- Turns the drill in a hand-fed press, inside a sliding housing, at up to 2,975 rpm.
- Datum: the housing's lower face, upward positive.
- Bearings: 6007 at 2 to 16 mm, thrust 51107 at 16 to 28, 6005 at 229 to 241, then an M25x1.5 locknut 10 mm high. The housing's bore between is 40 mm.
- Tools: Morse taper 3 socket (DIN 228) at the lower end, freed by a drift through a housing window 10 mm wide, from 46 to 77 mm.
- Drive: a sleeve with four inward teeth 5.9 mm wide, tips on 18 mm, 22.9 mm between them. The teeth span 260 to 307 mm with the housing up, and 375 to 422 after its 115 mm stroke.
- A cover stands 418 mm above the datum at the highest overrun.
- 40 N·m, 2.4 kN upward thrust. 1,500 a year.

The top end is squeezed between two needs: stay in the sleeve at full stroke, and miss the cover at the top. Ending at 413 mm leaves 38 mm in the teeth and 5 mm of air.

Four grooves 6 mm wide take the teeth. Over the last 37 mm the flank pressure is 40,000 / 10 / (4 x 2 x 37) = 14 MPa. The core between groove floors is 16.6 mm, so torsion is about 45 MPa.

A 40 mm nose carries the taper and forms the shoulder at 2 mm that pushes on the bearings. The shaft then steps down to 35, 34, 30, 25 and 22 mm, so every bearing goes on from the top. The step below the upper bearing stops 1 mm short, which lets the nut draw the bearings together.

The drift slot is 8.3 mm wide and faces the housing's window. C45 is turned, milled, hardened against wear in taper and grooves, then ground.

The model, in FreeCAD:

```python
"""Spindle."""

import FreeCAD as App
import Part
from FreeCAD import Vector

PLAY = 0.04
K5 = 0.01
QUILL_L = 241
LOWER_BEARING, THRUST_BEARING, UPPER_BEARING = 2, 16, QUILL_L - 12
SPINDLE_NOSE, SPINDLE_TOP, SPLINE_FROM = -35, 413, 253
MT3_D, MT3_TAPER, MT3_DEPTH, DRIFT_SLOT = 23.825, 1 / 19.922, 84, (8.3, 47, 70)  # Morse taper 3, DIN 228; the slot for the tang is 7.9 A13
SPLINE_D = 22
SPLINE_W = 6
SPLINE_ROOT = 8.3


def turned(outside, inside):
    """Revolves about z. Both lists are (diameter, z) from the bottom up."""
    points = [Vector(d / 2, 0, z) for d, z in [*outside, *inside[::-1]]]
    profile = Part.Face(Part.makePolygon([*points, points[0]]))
    return profile.revolve(Vector(0, 0, 0), Vector(0, 0, 1), 360)


def shaft(start, *steps, edge=0.5):
    """The profile of a shaft: steps are (diameter, up to z); both ends are chamfered."""
    points = [(d, z) for (d, end), begin in zip(steps, [start] + [s[1] for s in steps]) for z in (begin, end)]
    (first, low), (last, high) = points[0], points[-1]
    return [(first - 2 * edge, low), (first, low + edge), *points[1:-1], (last, high - edge), (last - 2 * edge, high)]


def slot_across(width, low, high, start, length):
    """A slot along z whose ends are round about low and high, from x = start toward +x."""
    r = width / 2
    a, b = Vector(start, -r, low), Vector(start, r, low)
    c, d = Vector(start, r, high), Vector(start, -r, high)
    outline = Part.Wire([
        Part.Arc(a, Vector(start, 0, low - r), b).toShape(),
        Part.LineSegment(b, c).toShape(),
        Part.Arc(c, Vector(start, 0, high + r), d).toShape(),
        Part.LineSegment(d, a).toShape(),
    ])
    return Part.Face(outline).extrude(Vector(length, 0, 0))


SPINDLE_OUTSIDE = shaft(SPINDLE_NOSE, (40, LOWER_BEARING), (35 + K5, THRUST_BEARING + 14), (34, 95), (30, UPPER_BEARING - 1), (25, SPLINE_FROM - 1), (SPLINE_D - PLAY, SPINDLE_TOP), edge=1)
SPINDLE_INSIDE = [(MT3_D, SPINDLE_NOSE), (MT3_D - MT3_DEPTH * MT3_TAPER, SPINDLE_NOSE + MT3_DEPTH), (19, SPINDLE_NOSE + MT3_DEPTH), (19, SPINDLE_NOSE + MT3_DEPTH + 2),
                  (0, SPINDLE_NOSE + MT3_DEPTH + 7.7), (0, SPINDLE_TOP)]

spindle = turned(SPINDLE_OUTSIDE, SPINDLE_INSIDE).cut(slot_across(*DRIFT_SLOT, -20, 40))
spline = slot_across(SPLINE_W, SPLINE_FROM + 3, SPINDLE_TOP + 5, SPLINE_ROOT, 5)
for angle in (0, 90, 180, 270):
    spindle = spindle.cut(spline.rotated(Vector(0, 0, 0), Vector(0, 0, 1), angle))

result = spindle
Part.show(result)
```
